A combat robot runs on four small kart tyres stuffed with foam, each on a rim made as two equal halves that meet at the tyre's middle plane, so eight halves are needed. The tyre's beads fit a 127 mm seat, and their outer faces stand 36 mm from the middle plane when free; they must not turn on the rim at 50 N m. A hub 39.9 mm across centres the wheel, and six M6 screws, 16 long, on a 64 mm circle pass through both halves into its flange, which is 82 mm across and lies inside one of them. Landings put 3.9 kN on a wheel, and every gram counts.

A tyre full of foam can't be levered over a rim's edge, so each half slides in from its own side and the screws draw them together. The lip stands 34 mm from the middle plane. The free bead reaches 36 mm, so each lip squeezes its bead by 2 mm and grips it; the beads are also bonded to their seats.

Each half is turned from a 6061 slug in two chuckings and then drilled, with these sizes:

- The bead seat is 127 mm and the lip 146 mm across.
- The barrel and lip are 2.5 mm thick, to save weight.
- The web is 4 mm. Two webs make 8 mm, so a 16 mm screw still has 8 mm in the hub.
- A 2 mm bevel fills the corner between web and barrel, where the landing load turns.
- The inside is 122 mm across, which clears the hub's flange by 20 mm all round.

The two halves are identical, so one drawing covers all eight.

CAD program (CadQuery, mm):

```python
"""Rim half."""

import cadquery as cq

HUB_D = 40
RIM_BEAD, RIM_LIP, RIM_SEAT, RIM_WALL, RIM_WEB, RIM_ROOT = 127, 146, 34, 2.5, 4, 2  # five-inch kart rim
RIM_BOLTS, RIM_PCD = 6, 64
CLEAR = {3: 3.4, 4: 4.5, 5: 5.5, 6: 6.6, 8: 9, 10: 11, 12: 13.5}
LEAD_IN = 0.5

RIM_INSIDE, RIM_DEEP = RIM_BEAD / 2 - RIM_WALL, RIM_SEAT + RIM_WALL
RIM_PROFILE = [(HUB_D / 2 + LEAD_IN, 0), (RIM_BEAD / 2 - 1, 0), (RIM_BEAD / 2, 1), (RIM_BEAD / 2, RIM_SEAT), (RIM_LIP / 2, RIM_SEAT), (RIM_LIP / 2, RIM_DEEP), (RIM_INSIDE + 1, RIM_DEEP),
               (RIM_INSIDE, RIM_DEEP - 1), (RIM_INSIDE, RIM_WEB + RIM_ROOT), (RIM_INSIDE - RIM_ROOT, RIM_WEB), (HUB_D / 2 + LEAD_IN, RIM_WEB), (HUB_D / 2, RIM_WEB - LEAD_IN), (HUB_D / 2, LEAD_IN)]

rim_holes = (
    cq.Workplane("XY")
    .polarArray(RIM_PCD / 2, 0, 360, RIM_BOLTS)
    .circle(CLEAR[6] / 2)
    .extrude(RIM_WEB)
)

rim = (
    cq.Workplane("XZ")
    .polyline(RIM_PROFILE)
    .close()
    .revolve(360, (0, 0, 0), (0, 1, 0))
    .cut(rim_holes)
)

result = rim
```
